Each jaw of a robot's claw has two flat arms, 5 mm thick, side by side on one pivot. Only the outer arm is driven. The inner one must follow it through two cross pieces, which are what we need from you: 120 a year.

From the pivot, the cross pieces sit 13 toward the jaw's back, one 50 and one 80 down. Each arm has a 5.5 hole there, and the arms' facing sides are 43 apart. When the claw is shut, an arm of the other jaw passes between them, with its edge 14 from your axis.

If the inner finger takes the whole grip at peak torque, the lower piece carries 530 N crosswise from one arm to the other and the upper one 340. The claw must come apart for repair. It gets wet.

A round bar between the arms, screwed at both ends, is bent into a shallow S by the crosswise force. At the lower place that is 530 N × 43 / 2 = 11.4 N m at each end. A 12 mm bar less its M5 thread has 164 mm³, so it sees 69 MPa. 6061-T6 takes that and doesn't rust.

Twelve is also a stock size, so the lathe only faces, chamfers and taps; the outside stays as drawn. Its 6 mm radius leaves 8 to the other jaw's arm when the claw is shut.

The faces are square and 43 apart, since they set the arms' distance and keep them parallel. M5 threads, 12 deep in each end, match the 5.5 holes and let the jaw be taken apart. The 0.5 chamfers keep burrs off the arms, so the faces seat flat. Upper and lower pieces are alike.

The model, in build123d:

```python
"""Jaw spacer. It stands along z, from the middle of one end face at the origin, and not from the claw's pivot."""

import math
from functools import cache
from build123d import *

JAW_T = 5
JAW_Y = (-33.5, 14.5)
PITCH = {3: 0.5, 4: 0.7, 5: 0.8, 6: 1, 8: 1.25, 10: 1.5, 12: 1.75, 16: 2}
X, Y, Z = Vector(1, 0, 0), Vector(0, 1, 0), Vector(0, 0, 1)
UP = (Align.CENTER, Align.CENTER, Align.MIN)
LONGWAYS = Plane((0, 0, 0), x_dir=X, z_dir=-Y)  # sketch x is x, sketch y is z


def facing(point, way, x_dir=None):
    """A place whose z axis points along way."""
    way = Vector(way)
    return Plane(Vector(point), x_dir=x_dir or (X if abs(way.normalized().X) < 0.9 else Y), z_dir=way).location


def path_through(points, closed=False):
    """Straights and arcs through (point, corner radius) pairs."""
    spots, corners, edges = [Vector(p) for p, _ in points], [], []
    for k, (p, (_, r)) in enumerate(zip(spots, points)):
        if not r:
            corners.append((p, None, p))
            continue
        a, b = (spots[k - 1] - p).normalized(), (spots[(k + 1) % len(spots)] - p).normalized()
        half = math.acos(a.dot(b)) / 2
        corners.append((p + a * r / math.tan(half), p + (a + b).normalized() * (r / math.sin(half) - r), p + b * r / math.tan(half)))
    for k, (start, middle, end) in enumerate(corners):
        if middle is not None:
            edges.append(Edge.make_three_point_arc(start, middle, end))
        after = corners[(k + 1) % len(corners)][0]
        if (closed or k + 1 < len(corners)) and (after - end).length > 1e-6:
            edges.append(Edge.make_line(end, after))
    return Wire(edges)


def outline(*points):
    """A face through (x, y) or (x, y, corner radius)."""
    return Face(path_through([(p[:2], p[2] if len(p) > 2 else 0) for p in points], closed=True))


def turned(*points, mode=Mode.ADD):
    """Revolves a half section of (radius, z) or (radius, z, corner radius) about z."""
    revolve(LONGWAYS * outline(*points), Axis.Z, mode=mode)


def pegs(d, length, points, way, mode=Mode.ADD):
    with Locations(*[facing(p, way) for p in points]):
        Cylinder(d / 2, length, align=UP, mode=mode)


def holes(d, depth, points, way):
    pegs(d, depth, points, way, Mode.SUBTRACT)


def drilled(d, depth, points, way):
    """Blind holes that end in the drill's point."""
    holes(d, depth, points, way)
    with Locations(*[facing(Vector(p) + Vector(way) * depth, way) for p in points]):
        Cone(d / 2, 0, d / 2 / math.tan(math.radians(59)), align=UP, mode=Mode.SUBTRACT)


def tapped(d, depth, points, way):
    """Blind threads, drilled three pitches deeper."""
    drilled(round(d - PITCH[d] + 0.01, 1), depth + 3 * PITCH[d], points, way)
    holes(d, depth, points, way)


JAW_SPACER_L = JAW_Y[1] - JAW_Y[0] - JAW_T


@cache
def make_jaw_spacer():
    with BuildPart() as spacer:
        turned((0, 0), (5.5, 0), (6, 0.5), (6, JAW_SPACER_L - 0.5), (5.5, JAW_SPACER_L), (0, JAW_SPACER_L))
        tapped(5, 12, [(0, 0, 0)], Z)
        tapped(5, 12, [(0, 0, JAW_SPACER_L)], -Z)
    return spacer.part


result = make_jaw_spacer()
```
